Design the piece that holds the fan in a mains supply's sheet-metal tray, walls it off from the inlet, and carries the status lamp and one foot of the handle. Datum: x back from the front panel, y from the right side, z from the underside.

- Fan: 40 square, x -5 to 23, centre y 62.8, z 20; M3 screws from the front on a 32 mm square. Its lead leaves sideways at x 15, z 33, through a grommet for a 5 mm hole in 1 mm sheet.
- Handle foot: seat x -5.5, M3 at y 36.7, z 14.7; pulls forward with 75 N.
- Lamp: 4 mm, y 36.7, z 32.4.
- Tray: floor top z 1, cut away under the fan (x below 23, y above 41.8), 2 mm rivet at (6.5,36.7); left wall's inside y 84.3, rivets at x 29, z 9 and 21; an ear of the inlet panel ending at y 40.75, rivets at x 5.5, z 9 and 23.
- Cover: underside z 39, M3 at (-0.4,36.7); cut away over the fan and its seat, y 41.5 to 83.3, as far back as x 27.2. Foam on the seat's rear closes the gap.

Yearly need: 60,000.

One strip of 1 mm galvanised steel can do all these jobs if it is folded in a zigzag: nose, side wall, fan seat, and a flange on the tray's left wall. A progressive die makes it complete.

The nose takes lamp and handle. The 75 N pull acts 4.6 mm from the middle of the side wall and tends to bend the nose open: 75 x 4.6 = 345 N mm. Even if only 13 mm of its height took that, it is 345 / (13 x 1² / 6) = 159 MPa, under the 200 or so at which such sheet yields. Flanges at the side wall's top and bottom lead the force on into cover and floor. Even if the floor rivet took it all, that is 75 / 3.14 = 24 MPa in shear.

The side wall's fan face is at y 41.8, 1 mm from the fan, which leaves room for the inside radius of the bend to the seat. The seat has a 35 mm bore and four extruded M3 collars, 1.1 high, that point to the rear; with the sheet they give four turns of thread, so no nuts are needed behind the fan.

The lead's hole is open to the top through a neck 4 wide. The grommet drops in with the lead already through it, and the neck keeps it there.

The part in FreeCAD (millimetres):

```python
"""Fan bracket. The nose, the side of the fan's well and the fan's seat, in one strip."""

import FreeCAD as App
import Part
from FreeCAD import Vector

WIDTH = 86.3
HEIGHT = 40
T, R = 1, 1  # sheet, inside radius of its bends
BEND = R + T
ROOF = HEIGHT - T  # underside of the cover
FAR = WIDTH - T  # outside of the base's far wall
LAP = 0.05  # play in a riveted lap
RELIEF = 1.6
NOSE_X, NOSE_Y, WELL_Y = -5.5, 32.5, 41.8  # the nose carries lamp and handle; the fan's well lies beyond it
NOSE_MID, CHEEK_Y = 36.7, 31.6
NOSE_SCREW = (-0.4, NOSE_MID)
COLLAR_H = 1.1  # extruded and tapped M3, as high as the sheet gives
RIVET_HOLE = 2.1
RIVET_HEAD = 3.2
LAP_HOLE = 2.4
FLOOR_RIVET, FAR_RIVETS, WELL_RIVETS = (6.5, NOSE_MID), [(29, 9), (29, 21)], [(5.5, 9), (5.5, 23)]
FAN = 40
FAN_DEPTH = 28
FAN_PITCH = 32
FAN_X, FAN_Y, FAN_Z = -5, WELL_Y + R + FAN / 2, HEIGHT / 2
FAN_HOLES = [(FAN_Y + a * FAN_PITCH / 2, FAN_Z + b * FAN_PITCH / 2) for a in (-1, 1) for b in (-1, 1)]
BRACKET_X, BRACKET_TOP, BRACKET_BORE = FAN_X + FAN_DEPTH, HEIGHT - 0.6, 35
LEAD_HOLE, GROMMET_D = (15, 33), 5  # x, z of the fan lead's notch
FOOT_SCREW_Z = 14.7
LAMP_Z, LAMP_D = 32.4, 4

X, Y, Z = Vector(1, 0, 0), Vector(0, 1, 0), Vector(0, 0, 1)
XY, YZ = App.Rotation(), App.Rotation(Vector(1, 1, 1), 120)


def line(a, b):
    return Part.LineSegment(a, b).toShape()


def fold(plane, start, end, *corners, t=T, r=R):
    """Sheet with square bends, between two offsets of a plane; the corners lie on its middle plane."""
    edges = []
    bend = r + t / 2
    # along one side of the sheet, and back along the other
    for walk in (corners, corners[::-1]):
        points = [Vector(x, y, start) for x, y in walk]
        legs = [(b - a).normalize() for a, b in zip(points, points[1:])]
        lefts = [Vector(-leg.y, leg.x, 0) * (t / 2) for leg in legs]
        here = points[0] + lefts[0]
        if edges:
            edges.append(line(last, here))
        else:
            first = here
        for i, corner in enumerate(points[1:-1]):
            a = corner - legs[i] * bend + lefts[i]
            b = corner + legs[i + 1] * bend + lefts[i + 1]
            centre = corner + (legs[i + 1] - legs[i]) * bend
            middle = centre + (corner - centre).normalize() * (a - centre).Length
            edges += [line(here, a), Part.Arc(a, middle, b).toShape()]
            here = b
        last = points[-1] + lefts[-1]
        edges.append(line(here, last))
    edges.append(line(last, first))
    sheet = Part.Face(Part.Wire(edges)).extrude(Vector(0, 0, end - start))
    sheet.Placement = App.Placement(Vector(0, 0, 0), plane)
    return sheet


def block(x0, x1, y0, y1, z0, z1):
    return Part.makeBox(x1 - x0, y1 - y0, z1 - z0, Vector(x0, y0, z0))


def drill(d, axis, place):
    """Tool for a hole through one sheet; the place lies on a face of it."""
    return Part.makeCylinder(d / 2, 4 * T, place - axis * (2 * T), axis)


def collars(sheet, axis, *places):
    """Extruded M3 holes; the axis points the way the collar stands."""
    outside = [Part.makeCylinder((3 + T) / 2, COLLAR_H, place, axis) for place in places]
    thread = [Part.makeCylinder(1.5, 2 * COLLAR_H, place - axis * COLLAR_H, axis) for place in places]
    return sheet.multiFuse(outside).cut(thread)


m, low, high = T / 2, T + BEND + 1.2, ROOF - BEND - 1.2
face, side, flange = NOSE_X + m, WELL_Y - m, FAR - T - LAP - m
cheek = [(-0.3, CHEEK_Y + m), (face, CHEEK_Y + m)]
bracket = fold(
    XY, low, high, *cheek, (face, side), (BRACKET_X + m, side), (BRACKET_X + m, flange), (33, flange)
).multiFuse([
    fold(XY, high, ROOF, *cheek, (face, WELL_Y - BEND - 1)),
    block(BRACKET_X, BRACKET_X + T, WELL_Y + R + 0.5, flange - BEND, T, BRACKET_TOP),
    # flanges above and below carry the handle's pull into cover and floor
    fold(YZ, NOSE_X + BEND + 0.1, NOSE_SCREW[0] + 4, (side, high), (side, ROOF - m), (NOSE_Y + T, ROOF - m)),
    fold(YZ, BEND, FLOOR_RIVET[0] + 4, (side, low), (side, T + m), (NOSE_Y + T, T + m)),
    block(NOSE_SCREW[0] + 4 + RELIEF, BRACKET_X - R - 0.5, WELL_Y - T, WELL_Y, high, ROOF),
    block(FLOOR_RIVET[0] + 4 + RELIEF, BRACKET_X - R - 0.5, WELL_Y - T, WELL_Y, T + 0.2, low),
]).removeSplitter()
holes = [
    # the fan's lead drops into a notch, whose neck keeps the grommet
    drill(GROMMET_D, Y, Vector(LEAD_HOLE[0], WELL_Y, LEAD_HOLE[1])),
    block(LEAD_HOLE[0] - 2, LEAD_HOLE[0] + 2, WELL_Y - T, WELL_Y, LEAD_HOLE[1], ROOF),
    drill(BRACKET_BORE, X, Vector(BRACKET_X, FAN_Y, FAN_Z)),
    drill(LAMP_D + 0.1, X, Vector(NOSE_X, NOSE_MID, LAMP_Z)),
    drill(LAP_HOLE, Z, Vector(FLOOR_RIVET[0], FLOOR_RIVET[1], T)),
]
holes += [drill(LAP_HOLE, Y, Vector(x, flange + m, z)) for x, z in FAR_RIVETS]
for x, z in WELL_RIVETS:
    place = Vector(x, WELL_Y, z)
    holes.append(Part.makeCylinder(RIVET_HOLE / 2, T, place, -Y))
    holes.append(Part.makeCone(RIVET_HEAD / 2, 0, RIVET_HEAD / 2, place, -Y))
for hole in holes:
    bracket = bracket.cut(hole)

bracket = collars(bracket, X, *[Vector(BRACKET_X + T, y, z) for y, z in FAN_HOLES])
bracket = collars(bracket, X, Vector(NOSE_X + T, NOSE_MID, FOOT_SCREW_Z))
bracket = collars(bracket, -Z, Vector(NOSE_SCREW[0], NOSE_SCREW[1], ROOF - T))

result = bracket.removeSplitter()
Part.show(result)
```
